The upper plate of a hospital delivery robot's base carries its electrics. Indoors; 600 a year. Positions are x/y in mm, x forward, y left, from midway between the drive wheels; its underside lies 158 mm up.

Below stand four posts with 12 mm spigots, 75 and −105/±85, under the cabin's feet. Two coil springs push up with 100 N at −50/±122; rods on their axes, with M4 threads, add 280 N in a knock.

M4 fixings: driver −42±33.5/±71; contactor 34/−10 and −58; lidar 152/±34; cameras 176/±88, 180/±59; connector −165±28/−98; fuse panel −125±20/168.5; cover −160/±135, 130/±140. M3: circuit board −166±37/±70; resistor 42/−87, 2/−109.

Plugs 15 mm across pass at −25/±100, 68/0, −108/0, 125/62, −129/116, −153/98. Tyres rise through −55 to 70, outside ±147. Cameras begin at x 200. The skirt, lowered over it, leaves free −236 at y 0, −232 at y ±75, and ±196 at the flanks.

Twenty-six screws and standoffs hold parts on this plate, many with no room for a nut behind. I therefore tap the plate itself and make it 4 mm thick, one diameter for an M4 thread. Aluminium 5052 keeps it light and needs no paint indoors. It is laser-cut, then drilled and tapped in a jig.

The cabin's weight passes straight through at the posts, so it does not bend the plate. The springs and rods do, 66 mm from the nearest post; how far it gives under their joint 380 N has to be tested.

The edge follows the cabin's plan 18 mm inside it, at y ±192, so the skirt passes with 4 mm to spare. The front is cut straight at x 190, 10 mm short of the cameras. Two bays, from x −80 to 80 and open at the flanks, let the tyres rise. The post holes are 12.2 mm. The lead holes are 22 mm, for snap-in bushes of 18 mm bore that still pass a 15 mm plug.

The part in CadQuery (millimetres):

```python
"""Deck plate. X and Y are the robot's; z = 0 is the plate's underside, 158 mm above the ground."""

import math
import cadquery as cq

HALF_W = 210
NOSE_X, NOSE_R, NOSE_CORNER = 233, 700, 105
TAIL_X, TAIL_R, TAIL_CORNER = -250, 750, 85
DRAFT = 0.6  # degrees, on all moulded walls
BASE_OUT, BASE_WIDEST = 4, 160  # the base stands out from the cabin, most at this height
EYE_YAW = 6.5
BAY_X = -125
BAY_Z = 113
WELL_HALF = 80
WELL_Y0 = 143
ARM_Y = 122
SPRING_X = -50
POSTS = [(x, s * 85) for x in (75, -105) for s in (-1, 1)]
DECK_Z = 158
DECK_T = 4
DECK_OFF = -18
DECK_NOSE = 190
SPIGOT_HOLE = 12.2
DECK_WELLS = [(x, s * y) for x, y in ((-160, 135), (130, 140)) for s in (-1, 1)]
DRIVER = (97, 130, 31)
CONTACTOR = (40, 36, 28)
LIDAR = (56, 56, 20)
DRIVER_AT, CONTACTOR_AT, LIDAR_AT, RESISTOR_AT = (-42, 0), (34, -34), (152, 0), (22, -98)
BAY_DEEP = 25
BAY_FOOT_SCREWS = (17, 40)
SERVICE_T = 3
RESISTOR_HOLES = (39.7, 21.4)
EAR = 12
POWER_BOARD = (84, 150)
POWER_BOARD_AT = (-166, 0)
BOARD_MARGIN = 5
DRAWER_AT = (-165, -98)
DRAWER_SCREWS = 56
DECK_PASSES = [(-25, 100), (-25, -100), (68, 0), (-108, 0), (125, 62), (-129, 116), (-153, 98)]
GROMMET_HOLE = 22
CAMERA_BODY = (20, 76, 24)
CAMERA_GAP = 6
CAMERA_FOOT = 36
LEAN = math.tan(math.radians(DRAFT))
CLEAR = {2: 2.4, 3: 3.4, 4: 4.5, 5: 5.5, 6: 6.6}  # clearance holes, ISO 273 medium
SIDES = (1, -1)


def polar(centre, radius, angle):
    return centre[0] + radius * math.cos(math.radians(angle)), centre[1] + radius * math.sin(math.radians(angle))


NOSE_CENTRE, TAIL_CENTRE = (NOSE_X - NOSE_R, 0), (TAIL_X + TAIL_R, 0)
NOSE_TURN = math.degrees(math.asin((HALF_W - NOSE_CORNER) / (NOSE_R - NOSE_CORNER)))
TAIL_TURN = math.degrees(math.asin((HALF_W - TAIL_CORNER) / (TAIL_R - TAIL_CORNER)))
FRONT_CORNER = polar(NOSE_CENTRE, NOSE_R - NOSE_CORNER, NOSE_TURN)
REAR_CORNER = polar(TAIL_CENTRE, TAIL_R - TAIL_CORNER, 180 - TAIL_TURN)
PLAN_ARCS = (  # centre, radius, from, to; counter-clockwise from the nose
    (NOSE_CENTRE, NOSE_R, -NOSE_TURN, NOSE_TURN), (FRONT_CORNER, NOSE_CORNER, NOSE_TURN, 90),
    (REAR_CORNER, TAIL_CORNER, 90, 180 - TAIL_TURN), (TAIL_CENTRE, TAIL_R, 180 - TAIL_TURN, 180 + TAIL_TURN),
    ((REAR_CORNER[0], -REAR_CORNER[1]), TAIL_CORNER, 180 + TAIL_TURN, 270), ((FRONT_CORNER[0], -FRONT_CORNER[1]), NOSE_CORNER, 270, 360 - NOSE_TURN))


def plan(off=0):
    """The plan as a closed outline, grown by off."""
    outline = cq.Workplane("XY").moveTo(*polar(NOSE_CENTRE, NOSE_R + off, -NOSE_TURN))
    for c, r, a0, a1 in PLAN_ARCS:
        if a0 in (90, 270):  # the straight flanks
            outline = outline.lineTo(*polar(c, r + off, a0))
        outline = outline.threePointArc(polar(c, r + off, (a0 + a1) / 2), polar(c, r + off, a1))
    return outline.close()


def on_nose(off, angle, z):
    """A place on the bowed front; its X points outward."""
    return cq.Location(cq.Vector(*polar(NOSE_CENTRE, NOSE_R + off, angle), z), cq.Vector(0, 0, 1), angle)


def skirt_off(z):
    return BASE_OUT + (z - BASE_WIDEST) * LEAN


def grid(centre, dx, dy):
    return [(centre[0] + i * dx / 2, centre[1] + j * dy / 2) for i in SIDES for j in SIDES]


def ears(centre, size, count=2):
    """The screws of a bought box, in the ears on its left and right sides."""
    return grid(centre, size[0] - 30, size[1] + EAR) if count == 4 else [(centre[0], centre[1] + s * (size[1] + EAR) / 2) for s in SIDES]


def board_holes(centre, size):
    return grid(centre, size[0] - 2 * BOARD_MARGIN, size[1] - 2 * BOARD_MARGIN)


def camera_place(side):
    """The middle of a depth camera's back."""
    return on_nose(BASE_OUT - CAMERA_GAP - CAMERA_BODY[0], side * EYE_YAW, DECK_Z)


RODS = [(SPRING_X, s * ARM_Y) for s in SIDES]
DRAWER_FEET = [(DRAWER_AT[0] + s * DRAWER_SCREWS / 2, DRAWER_AT[1]) for s in SIDES]
BAY_Y = HALF_W + skirt_off(BAY_Z) - SERVICE_T - BAY_DEEP  # the fuse panel's face
BAY_FEET = [(BAY_X + s * BAY_FOOT_SCREWS[1] / 2, BAY_Y - BAY_FOOT_SCREWS[0]) for s in SIDES]
RESISTOR_FEET = grid(RESISTOR_AT, *RESISTOR_HOLES)[::3]
DECK_BOXES = ears(DRIVER_AT, DRIVER, 4) + ears(CONTACTOR_AT, CONTACTOR) + ears(LIDAR_AT, LIDAR)
CAMERA_FOOT_HOLES = [(7 - CAMERA_FOOT, s * 15) for s in SIDES]
CAMERA_FEET = [(camera_place(s) * cq.Location(cq.Vector(x, y, 0))).toTuple()[0][:2] for s in SIDES for x, y in CAMERA_FOOT_HOLES]
DECK_TAPS = {4: DECK_WELLS + DECK_BOXES + CAMERA_FEET + DRAWER_FEET + BAY_FEET, 3: board_holes(POWER_BOARD_AT, POWER_BOARD) + RESISTOR_FEET}

nose = cq.Workplane("XY").box(100, 500, DECK_T, centered=(False, True, False)).translate((DECK_NOSE, 0, 0))
well = cq.Workplane("XY").box(2 * WELL_HALF, 100, DECK_T, centered=(True, True, False)).edges("|Z").fillet(14)

plate = plan(DECK_OFF).extrude(DECK_T).cut(nose)
for s in SIDES:
    plate = plate.cut(well.translate((0, s * (WELL_Y0 + 50), 0)))

for pattern in ({GROMMET_HOLE: DECK_PASSES, SPIGOT_HOLE: POSTS, CLEAR[4]: RODS}, DECK_TAPS):
    for d, centres in pattern.items():
        plate = plate.faces(">Z").workplane(origin=(0, 0, DECK_T)).pushPoints(centres).hole(d)

result = plate
```
